- Journal for the motor side of a robot arm's elbow. It is fixed to the yoke's ear and turns in a bearing in the drum. Heights run outward along the axis from the joint's middle.
- Bearing: 70 × 90 × 10 mm from 64 mm. Seal: 75 × 90 × 5 mm from 75 mm. Both are fitted first, and the balls may not take any press force.
- Ear: from 82 to 100 mm, 91 mm bore, 67 mm outer radius, twelve M6 threads on a 114 mm circle.
- The motor lies on the axis, 60 mm across, and reaches out to 119 mm. It is fixed in the drum, so it turns against this part. It is in place before this part.
- A cover of 68 mm bore and 92 mm outside, with a foot 100 mm across, is fixed to the outer face and comes off for service.
- Radial load up to 1.2 kN; no drive torque.
- Outdoors.
- 20 a year.

The motor reaches beyond the ear, so the journal has to be a tube around it. A 63 mm bore leaves 1.5 mm round the motor, and 3.5 mm of wall under the bearing. With 1.2 kN and no torque that is plenty, and 6061 will do.

The outside steps up along the axis, so the cap slides in through ear, seal and bearing in one move. The journal is 69.97 mm; its 0.03 mm of play is filled with retaining compound, which stops the ring creeping without a press fit. A 75 mm land runs in the seal, and a 90.88 mm pilot centres the cap in the ear. One chucking keeps the three in line.

The step from journal to land lies at 74.5 mm, 0.5 mm clear of the bearing's inner ring. At 74 mm it would meet the ring just as the flange meets the ear at 100 mm, and with the least error in length the twelve screws would press on the balls. So the compound alone holds the ring. The step's chamfer ends at 75 mm, where the seal begins, so the land still reaches under the whole seal.

The flange is 131 mm across and 11 mm thick, with twelve sunk M6 heads. Six M4 threads on an 80 mm circle, the middle of the cover's wall, hold the cover. They sit over the pilot, where there is depth for 10 mm of thread.

The part in OpenSCAD (millimetres):

```openscad
// Elbow idle cap.

$fn = 96;
eps = 0.01;

pitch_m4 = 0.7;  // ISO metric coarse
clear_m6 = 6.6;  // ISO 273 medium
counterbore_m6 = 11;
wide_slip = 0.12;
bond = 0.03;     // off a journal that slides into a seated bearing: the gap for its retaining compound
ring_gap = 0.5;  // from the bearing's inner ring to the land's step, so that the flange's screws don't load the balls
lead_in = 0.5;

half = 80;
bearing = [70, 90, 10];  // bore, outside, width
ear = 67;
ear_t = 18;
cap_bolts = 114;
cap_screws = 12;
cap_m = 6;
idle_t = 11;
cover = 92;
cover_bore = 68;
ear_gap = 2;
seal_t = 5;

// Heights from the joint's middle
idle_bearing = half - seal_t - 1 - bearing[2];
step = idle_bearing + bearing[2] + ring_gap;
ear_z = half + ear_gap;
cap_z = ear_z + ear_t;
top = cap_z + idle_t;

bore = bearing[0] - 7;
journal = bearing[0] - bond;
land = bearing[0] + 5;
pilot = bearing[1] + 1 - wide_slip;
flange = 2 * ear - 3;
cover_bolts = (cover + cover_bore) / 2;

function toward(p, q, d) = p + d * (q - p) / norm(q - p);

// The half section of a turned piece through [diameter, z]; a third number chamfers that corner.
function section(corners) =
    let (n = len(corners), points = [for (c = corners) [c[0] / 2, c[1]]])
    [for (k = [0 : n - 1])
        let (p = points[k], c = corners[k])
        each len(c) > 2
            ? [for (q = [points[(k + n - 1) % n], points[(k + 1) % n]]) toward(p, q, c[2])]
            : [p]];

// Points evenly spaced on a bolt circle.
module bolt_circle(d, count, z = 0, start = 0) {
    for (k = [0 : count - 1])
        rotate([0, 0, start + 360 * k / count])
            translate([d / 2, 0, z])
                children();
}

// A hole down from the origin.
module drill(d, depth) {
    translate([0, 0, -depth])
        cylinder(d = d, h = depth + eps);
}

// Blind tapped hole, drilled three pitches deeper than the thread.
module tap(m, pitch, depth) {
    drill(m, depth);
    drill(m - pitch, depth + 3 * pitch);
}

module counterbore(head, clear, sunk, depth) {
    drill(head, sunk);
    drill(clear, depth);
}

difference() {
    // From the journal past the seal's land and the pilot in the ear to the flange.
    rotate_extrude($fn = 240)
        polygon(section([
            [bore, idle_bearing, lead_in],
            [journal, idle_bearing, lead_in],
            [journal, step],
            [land, step, lead_in],
            [land, ear_z],
            [pilot, ear_z, lead_in],
            [pilot, cap_z],
            [flange, cap_z, lead_in],
            [flange, top, 1],
            [bore, top, lead_in]
        ]));

    bolt_circle(cap_bolts, cap_screws, top, 180 / cap_screws)
        counterbore(counterbore_m6, clear_m6, cap_m, idle_t + eps);

    bolt_circle(cover_bolts, 6, top)
        tap(4, pitch_m4, 10);
}
```
